Close the right end of a twin-bore air cylinder, 8 bar. Datum: the joint face, x = 0, midway between the bore axes.

- Bores: 32 mm at y = ±24, each sealed by a 26.5 x 3 mm O-ring.
- Barrel threads: M6 at (±41, ±17), M5 at (±5.5, 18). The M6 screws have 10 mm heads, 19 long, which end flush and carry the feet.
- Seal bands, 9 x 0.2: enter at z = 15.2 and end at x = 30, with a hole at x = 27 for a tensioning pin. Each is held by a sliding lock, 15 mm over its 2.5 mm flange, 5.6 mm over its rib.
- Cover bands: at z = 24 under 10 x 32 mm clamps, M3 at x = 5, ±11.5 from each bore's axis.
- Cushion cones: 12.04 mm shanks, 8.5 long, pressed in. Round each cone a rubber bumper, 24 mm across and 2 thick, lies on the spigot's face.
- One G1/4 port on the +y side for both bores.
- A needle from the -y side, M5 x 0.5 with a 5.4 mm shank, meters the air trapped round both cones. A 2 x 10 mm spring pin, driven in from the joint face across the needle's waist, keeps it from being screwed out under pressure. An M6 plug shuts the needle's air gallery on the +y side.

400 a year.

Crossing air ways and 400 pieces a year suit milling from 6061-T6, then anodising; a casting die would not pay.

Two spigots, 31.8 mm and 8 long, enter the bores. Their O-ring grooves have a flat under the seal band, which keeps the squeeze even there. The port lies at x = 16 and feeds both cone sockets through one 8 mm gallery, so both bores see the same pressure. The needle lies at x = 6. Trapped air reaches its 3 mm seat through a 2.5 mm hole in each spigot and a 5 mm gallery. A thickness of 31 mm holds both rows and leaves 8.4 mm behind the port's thread.

T-slots, 16 x 3 mm with a 6 mm neck open at the top, take the band locks and let a key reach them. A 5 mm pit under each band's hole takes the pin. At 8 bar the head is pushed off with 1,287 N. Only two of the six screws lie below the bore axes, so they take half of it, about 326 N each; the upper four take about 160 N each.

CAD program (build123d, mm):

```python
"""Right head."""

from math import hypot, radians, sqrt, tan
from build123d import *

BORE = 32
BORE_PITCH = 48
AXIS_HEIGHT = 26
BORES = (-BORE_PITCH / 2, BORE_PITCH / 2)
EDGE_BREAK = 0.3
HEAD_T = 31
HEAD_W = 94
HEAD_TOP = 27
HEAD_BEVEL_TOP, HEAD_BEVEL_BOTTOM, HEAD_ROUND = 5.5, 2.5, 4
CORNER_SCREW_Y, CORNER_SCREW_Z, CORNER_HOLE = 41, 17, 6.4
CENTRE_SCREW_Y, CENTRE_SCREW_Z, CENTRE_HOLE = 5.5, 18, 5.3
CORNER_SCREWS = [(y * CORNER_SCREW_Y, z * CORNER_SCREW_Z) for y in (-1, 1) for z in (-1, 1)]
CENTRE_SCREWS = [(y * CENTRE_SCREW_Y, CENTRE_SCREW_Z) for y in (-1, 1)]
RECESS_R, RECESS_DEPTH = 7.5, 7
T_SLOT_W, T_SLOT_H, T_NECK = 16, 3, 6
GUIDE_W, GUIDE_H, SPIGOT_RELIEF = 9.2, 1, 0.15  # centres the inner band under the T-slot
HOOK_X = 27
HOOK_PIT_D = 5
HOOK_PIT_DEPTH = 2
POCKET_L, POCKET_W, POCKET_R = 10.5, 33, 3
SPIGOT_D, SPIGOT_L, SPIGOT_CHAMFER = 31.8, 8, 0.8  # its play takes up the error in the bores' pitch
RING_ROOT_D, RING_GROOVE_W, RING_LAND = 27.3, 4, 1.5
SOCKET_D, SOCKET_DEPTH, SOCKET_DRILL, REAM_SHORT = 12, 9, 11.8, 0.5
PORT_D = 13.157
PORT_DRILL = 11.8
PORT_X, PORT_THREAD, PORT_DEPTH = 16, 12, 14.5  # on the +y side
GALLERY_D, GALLERY_PAST = 8, 2  # joins the port to both cones
NEEDLE_X, NEEDLE_Z = 6, -7
THROTTLE_D, THROTTLE_Y = 2.5, 16  # from each spigot's face: at +y into the cushion gallery, at -y into the seat's hole
VENT_W, VENT_DEPTH, VENT_R = 3, 1.2, 13  # leads the air round the bumper
CUSHION_GALLERY_D, CUSHION_GALLERY_Z, CUSHION_GALLERY_END = 5, -8.5, -12
SEAT_D, SEAT_Y, SEAT_PAST = 3, -19, 0.5
DRAIN_DEPTH = 17  # the -y socket's hole runs on into the needle's chamber
NEEDLE_MOUTH_D, NEEDLE_MOUTH_DEPTH = 6.2, 7.2
NEEDLE_LEAD_D, NEEDLE_LEAD_ANGLE = 6, 60  # leads the O-ring into its bore
NEEDLE_BORE, NEEDLE_BORE_DRILL, NEEDLE_BORE_DEPTH = 5.5, 5.3, 12.8
NEEDLE_THREAD, NEEDLE_PITCH, CHAMBER_D, NEEDLE_TAP_DEPTH = 5, 0.5, 4.5, 18.5  # behind the O-ring's bore
PLUG_D = 6
PLUG_TAP_DEPTH = 8.5
DRILL_POINT = 140
SLEEVE_L = 19
SLEEVE_HOLE = 10.3
CORNER_THREAD = 6
BARREL_TOP = 24
SLOT_W = 5
INNER_T = 0.2
BEVEL_ANGLE, BAND_SEAT_W = 4, 9.4
BAND_SEAT_Z = sqrt(BORE**2 - BAND_SEAT_W**2) / 2
SLOT_FOOT = BAND_SEAT_Z + (BAND_SEAT_W - SLOT_W) / 2 * tan(radians(BEVEL_ANGLE))
INNER_Z = SLOT_FOOT - INNER_T
RING_FLAT_Z = INNER_Z - (BORE - RING_ROOT_D) / 2
CLAMP_SCREW_X = 5
CLAMP_SCREW_Y = 11.5
M3_CORE, M3_THREAD_DEPTH, M3_DRILL_DEPTH = 2.5, 5.5, 7
NEEDLE_L = 27.5
NEEDLE_SHANK_D = 5.4
NEEDLE_WAIST_END = 6.5
NEEDLE_STEM_D, NEEDLE_TIP_D, NEEDLE_TIP_L = 3.6, 2, 3.2
NEEDLE_TURNS = 4
NEEDLE_SHUT_AT = NEEDLE_L - NEEDLE_TIP_L * (SEAT_D - NEEDLE_TIP_D) / (NEEDLE_STEM_D - NEEDLE_TIP_D)
STOP_PIN_D = 2
STOP_HOLE_DEPTH = 11
STOP_PIN_Y = SEAT_Y - NEEDLE_SHUT_AT - NEEDLE_TURNS * NEEDLE_PITCH + NEEDLE_WAIST_END - STOP_PIN_D / 2
STOP_PIN_Z = NEEDLE_Z - NEEDLE_SHANK_D / 2
LOCK_WASHERS = {5: (5.3, 9, 0.6), 6: (6.4, 10, 0.7)}  # serrated safety washers, pressed flat: bore, outside, thickness
SLEEVE_SEAT = HEAD_T - SLEEVE_L - LOCK_WASHERS[CORNER_THREAD][2]  # the corner screws end flush with the end face
DOWN = (Align.CENTER, Align.CENTER, Align.MAX)


def mirrored(half):
    """A symmetric outline from the points of its right half."""
    return half + [(-u, v) for u, v in reversed(half) if u]


def turned(profile, axis=Axis.Z):
    """A body of revolution from (radius, height) points."""
    with BuildPart() as body:
        with BuildSketch(Plane.XZ):
            Polygon(*(profile if axis == Axis.Z else [(h, r) for r, h in profile]), align=None)
        revolve(axis=axis)
    return body.part


def drilled(d, depth, point=DRILL_POINT):
    """The room that a drill leaves below z = 0; depth is that of its full diameter."""
    return turned([(0, 0), (d / 2, 0), (d / 2, -depth), (0, -depth - d / 2 / tan(radians(point / 2)))])


def bevelled_outline(width, bottom, top, bevel_bottom, bevel_top):
    y = width / 2
    return mirrored([(y - bevel_bottom, bottom), (y, bottom + bevel_bottom), (y, top - bevel_top), (y - bevel_top, top)])


def vent_end(bore_y):
    """Where the shallow groove from a throttle hole ends on its spigot's face."""
    dy = (THROTTLE_Y if bore_y > 0 else -THROTTLE_Y) - bore_y
    return bore_y + dy * VENT_R / hypot(dy, NEEDLE_Z), NEEDLE_Z * VENT_R / hypot(dy, NEEDLE_Z)


side = HEAD_W / 2
rim = SPIGOT_D / 2
spigot = turned([(0, 0), (rim, 0), (rim, SPIGOT_CHAMFER - SPIGOT_L), (rim - SPIGOT_CHAMFER, -SPIGOT_L), (0, -SPIGOT_L)], Axis.X)
feed, gallery = drilled(GALLERY_D, SPIGOT_L + PORT_X + GALLERY_PAST), drilled(GALLERY_D, side + BORE_PITCH / 2 + GALLERY_PAST)
throttle, port = drilled(THROTTLE_D, SPIGOT_L + NEEDLE_X), drilled(PORT_DRILL, PORT_DEPTH)
cushion_gallery, seat = drilled(CUSHION_GALLERY_D, side - CUSHION_GALLERY_END), drilled(SEAT_D, side + CUSHION_GALLERY_END + SEAT_PAST)
needle_hole, stop_hole = drilled(NEEDLE_BORE_DRILL, NEEDLE_BORE_DEPTH + REAM_SHORT), drilled(STOP_PIN_D, STOP_HOLE_DEPTH)
lead_in, clamp_hole = drilled(NEEDLE_LEAD_D, NEEDLE_MOUTH_DEPTH, NEEDLE_LEAD_ANGLE), drilled(M3_CORE, M3_DRILL_DEPTH)
spigot_face = Plane((-SPIGOT_L, 0, 0), x_dir=(0, -1, 0), z_dir=(-1, 0, 0))
with BuildPart() as head:
    with BuildSketch(Plane.YZ) as outline:
        Polygon(*bevelled_outline(HEAD_W, -AXIS_HEIGHT, HEAD_TOP, HEAD_BEVEL_BOTTOM, HEAD_BEVEL_TOP), align=None)
        fillet(outline.vertices(), HEAD_ROUND)
    extrude(amount=HEAD_T)
    chamfer(head.edges().group_by(Axis.X)[-1], EDGE_BREAK)
    # Spigots; the O-ring groove has a flat under the inner band, so that the squeeze is even
    with Locations(*[(0, y, 0) for y in BORES]):
        add(spigot)
    with BuildSketch(Plane.YZ.offset(-RING_LAND)):
        with Locations(*[(y, 0) for y in BORES]):
            Circle(RING_ROOT_D / 2)
        with Locations((0, RING_FLAT_Z)):
            Rectangle(HEAD_W, BORE, align=(Align.CENTER, Align.MIN), mode=Mode.SUBTRACT)
    roots = extrude(amount=-RING_GROOVE_W, mode=Mode.PRIVATE)
    with Locations((-RING_LAND - RING_GROOVE_W / 2, 0, 0)):
        Box(RING_GROOVE_W, HEAD_W, 2 * BORE, mode=Mode.SUBTRACT)
    add(roots)
    # Screw holes and the open recesses of their heads
    with BuildSketch(Plane.YZ):
        with Locations(*CORNER_SCREWS):
            Circle(CORNER_HOLE / 2)
        with Locations(*CENTRE_SCREWS):
            Circle(CENTRE_HOLE / 2)
    extrude(amount=HEAD_T, mode=Mode.SUBTRACT)
    with BuildSketch(Plane.YZ.offset(HEAD_T)):
        for y, z in CORNER_SCREWS:
            with Locations((y + RECESS_R * (1 if y > 0 else -1), z + RECESS_R * (1 if z > 0 else -1))):
                RectangleRounded(4 * RECESS_R, 4 * RECESS_R, RECESS_R)
        with Locations(*[(y, z + RECESS_R) for y, z in CENTRE_SCREWS]):
            SlotCenterToCenter(2 * RECESS_R, 2 * RECESS_R, rotation=90)
    extrude(amount=-RECESS_DEPTH, mode=Mode.SUBTRACT)
    with BuildSketch(Plane.YZ.offset(SLEEVE_SEAT)):
        with Locations(*CORNER_SCREWS):
            Circle(SLEEVE_HOLE / 2)
    extrude(amount=HEAD_T, mode=Mode.SUBTRACT)
    # Guides for the inner bands, T-slots for their locks, pockets for the outer bands' clamps
    with BuildSketch(Plane.YZ.offset(-SPIGOT_L)):
        with Locations(*[(y, INNER_Z) for y in BORES]):
            Rectangle(GUIDE_W, GUIDE_H, align=(Align.CENTER, Align.MIN))
            Rectangle(T_NECK, HEAD_TOP, align=(Align.CENTER, Align.MIN))
            with Locations((0, GUIDE_H)):
                Rectangle(T_SLOT_W, T_SLOT_H, align=(Align.CENTER, Align.MIN))
    extrude(amount=SPIGOT_L + HEAD_T, mode=Mode.SUBTRACT)
    with BuildSketch(Plane.XY.offset(INNER_Z)):
        with Locations(*[(-SPIGOT_L / 2, y) for y in BORES]):
            SlotCenterToCenter(SPIGOT_L, GUIDE_W)
    extrude(amount=-SPIGOT_RELIEF, mode=Mode.SUBTRACT)
    with Locations(*[(HOOK_X, y, INNER_Z) for y in BORES]):
        Cylinder(HOOK_PIT_D / 2, HOOK_PIT_DEPTH, align=DOWN, mode=Mode.SUBTRACT)
    with BuildSketch(Plane.XY.offset(BARREL_TOP)):
        with Locations(*[(0, y) for y in BORES]):
            RectangleRounded(2 * POCKET_L, POCKET_W, POCKET_R)
    extrude(amount=HEAD_TOP - BARREL_TOP, mode=Mode.SUBTRACT)
    with Locations(*[(CLAMP_SCREW_X, y + k * CLAMP_SCREW_Y, BARREL_TOP) for y in BORES for k in (-1, 1)]):
        Cylinder(3 / 2, M3_THREAD_DEPTH, align=DOWN, mode=Mode.SUBTRACT)
        add(clamp_hole, mode=Mode.SUBTRACT)
    # Main air way: port, gallery, and a feed to each cone's socket
    with Locations(Plane((PORT_X, side, 0), z_dir=(0, 1, 0))):
        Cylinder(PORT_D / 2, PORT_THREAD, align=DOWN, mode=Mode.SUBTRACT)
        add([port, gallery], mode=Mode.SUBTRACT)
    with Locations(spigot_face):
        with Locations(*[(y, 0) for y in BORES]):
            Cylinder(SOCKET_D / 2, SOCKET_DEPTH, align=DOWN, mode=Mode.SUBTRACT)
            Cylinder(SOCKET_DRILL / 2, SOCKET_DEPTH + REAM_SHORT, align=DOWN, mode=Mode.SUBTRACT)
            add(feed, mode=Mode.SUBTRACT)
        with Locations((-THROTTLE_Y, NEEDLE_Z), (THROTTLE_Y, NEEDLE_Z)):
            add(throttle, mode=Mode.SUBTRACT)
    # Cushion air way: throttle holes, their gallery, the needle's seat, and its chamber, which drains into the -y feed
    with BuildSketch(spigot_face):
        for y, throttle_y in zip(BORES, (-THROTTLE_Y, THROTTLE_Y)):
            SlotArc(Edge.make_line((throttle_y, NEEDLE_Z), vent_end(y)), VENT_W)
    extrude(amount=-VENT_DEPTH, mode=Mode.SUBTRACT)
    with Locations(Plane((NEEDLE_X, side, CUSHION_GALLERY_Z), z_dir=(0, 1, 0))):
        Cylinder(PLUG_D / 2, PLUG_TAP_DEPTH, align=DOWN, mode=Mode.SUBTRACT)
        add(cushion_gallery, mode=Mode.SUBTRACT)
    with Locations(Plane((NEEDLE_X, -side, NEEDLE_Z), z_dir=(0, -1, 0))):
        Cylinder(NEEDLE_MOUTH_D / 2, NEEDLE_MOUTH_DEPTH, align=DOWN, mode=Mode.SUBTRACT)
        Cylinder(NEEDLE_BORE / 2, NEEDLE_BORE_DEPTH, align=DOWN, mode=Mode.SUBTRACT)
        Cylinder(NEEDLE_THREAD / 2, NEEDLE_TAP_DEPTH, align=DOWN, mode=Mode.SUBTRACT)
        Cylinder(CHAMBER_D / 2, side + SEAT_Y, align=DOWN, mode=Mode.SUBTRACT)
        add([lead_in, needle_hole, seat], mode=Mode.SUBTRACT)
    with Locations(Plane((-SPIGOT_L, BORES[0], 0), z_dir=(-1, 0, 0))):
        Cylinder(SOCKET_DRILL / 2, DRAIN_DEPTH, align=DOWN, mode=Mode.SUBTRACT)
    with Locations(Plane((0, STOP_PIN_Y, STOP_PIN_Z), z_dir=(-1, 0, 0))):
        add(stop_hole, mode=Mode.SUBTRACT)

result = head.part
```
